At the free end of a printer's beam a belt idler has to be pulled outward to tension the carriage belt, then locked; this part carries it in the beam's hollow. From the idler's axis and the hollow's floor: the belt's middle runs 12 mm up, and the idler is 8.5 mm wide with a 3 mm bore. The beam's end wall is 12 mm outward, with two M3 clearance holes 4.5 mm to either side of the axis and 3.9 mm up; a slot in the floor, 5 mm inward, passes an M3 screw from behind and allows 5 mm of travel; the nearest side wall is 9.5 mm off. The two belt runs pull inward with up to 46 N together, and the yearly number is 200.

The height comes first: 12 mm to the belt's middle less half the idler's width leaves 7.75 mm, so the block itself sets the belt's line and needs no washers.

It is a plain 16 x 16 mm block, milled from aluminium flat bar and anodised black. One tapped hole takes the idler's axle screw. Two M3 threads, 11 mm deep in the outer face, take the screws that draw it toward the end wall. They pass 1.5 mm clear of the axle's hole, and two of them keep the block from turning.

The belt pulls above the tension screws and tries to tip the block over its inner edge: 46 x (12 - 3.9) = 373 N mm. The lock screw sits 3 mm inside that edge and sees about 124 N, which is little for an M3. Nominally 4 mm are free to the end wall, and the floor slot ends the travel at 2.5 mm either way.

CAD program (CadQuery, mm):

```python
"""Idler slider."""

import cadquery as cq

PITCH = {2: 0.4, 2.5: 0.45, 3: 0.5, 4: 0.7, 5: 0.8, 6: 1}
IDLER_W = 8.5
BEAM_WEB = 5
X_BELT_OUT = 17
SLIDER, SLIDER_SCREWS, SLIDER_LOCK = (16, 16, X_BELT_OUT - IDLER_W / 2 - BEAM_WEB), (-4.5, 4.5), 5


def tap(body, face, spots, m, depth):
    """Blind threads, drilled three pitches deeper."""
    return (
        body.copyWorkplane(face)
        .pushPoints(spots)
        .circle(m / 2)
        .cutBlind(depth)
        .copyWorkplane(face)
        .pushPoints(spots)
        .circle((m - PITCH[m]) / 2)
        .cutBlind(depth + 3 * PITCH[m])
    )


slider = (
    cq.Workplane("XY")
    .box(*SLIDER, centered=(True, True, False))
    .faces(">Z")
    .workplane(origin=(0, 0, 0))
    .pushPoints([(0, 0), (SLIDER_LOCK, 0)])
    .hole(3)
)
left = cq.Workplane("YZ", origin=(-SLIDER[0] / 2, 0, SLIDER[2] / 2))
slider = tap(slider, left, [(v, 0) for v in SLIDER_SCREWS], 3, 11)

result = slider
```
